Upper bearing for the output shaft of a small steering servo, housed in a glass-filled plastic tower.

- Shaft: hardened and ground steel, 4.67 mm in diameter, turning back and forth through 180° at up to 100 rpm.
- Side load: 63 N at stall.
- Tower: the ring round the bearing is 7.4 mm outside and needs at least 0.75 mm of wall. It has a weld line, so it must not be stretched hard.
- Above: a lip of the tower with a 4.9 mm hole.
- Below: a 5.6 mm hub on the shaft, 2.1 mm under the lip, which needs about 0.1 mm of end play.
- Greased once, for life; splashes can reach it; −10 to 50 °C.
- The servo sells on price.
- 100,000 a year.

At 100 rpm the shaft's surface moves at only 24 mm/s, and 63 N over 4.7 × 1.9 mm is about 7 MPa. A plain greased bearing carries that, and costs less than a ball bearing. Free-cutting brass runs well on hardened steel and does not rust. The bush is turned, reamed and parted from bar in one chucking, so its bore and outside share one axis.

The bore is 4.7 mm, 0.03 mm over the shaft. The outside is 5.8 mm, which leaves the plastic ring a wall of 0.8 mm and spreads the load on it to about 8 MPa over the 1.4 mm between the lead-in at the seat's mouth and the bush's upper chamfer. The seat is 5.78 mm: a press of 0.02 mm holds the bush without straining the weld line, and lip and hub shut it in anyway.

A length of 2.0 mm leaves the hub its 0.1 mm of end play. Both outer edges are chamfered to start straight in the seat, and one end of the bore has a lead-in for the shaft.

The part in CadQuery (millimetres):

```python
"""Output bush. Its lower end, with the bore's lead-in, is at z = 0 and faces the shaft's hub; the lip is above."""

import cadquery as cq

TAPER = 0.1
BORE_LEAD = 0.08
BUSH_BORE_D = 4.7
BUSH_D = 5.8
BUSH_L = 2
BUSH_CHAMFER = 0.2


def half_section(points):
    """A turned piece's section from (diameter, z) corners, ready to revolve about Z."""
    return cq.Workplane("XZ").polyline([(d / 2, z) for d, z in points]).close()


def bush_blank(d, length):
    """Outside of a bush as (diameter, z)."""
    return [(d - 2 * TAPER, 0), (d, BUSH_CHAMFER), (d, length - BUSH_CHAMFER), (d - 2 * TAPER, length)]


d = BUSH_D
length = BUSH_L
bore_d = BUSH_BORE_D

section = half_section([(bore_d, BORE_LEAD), (bore_d + 2 * BORE_LEAD, 0), *bush_blank(d, length), (bore_d, length)])
result = section.revolve(360, (0, 0, 0), (0, 1, 0))
```
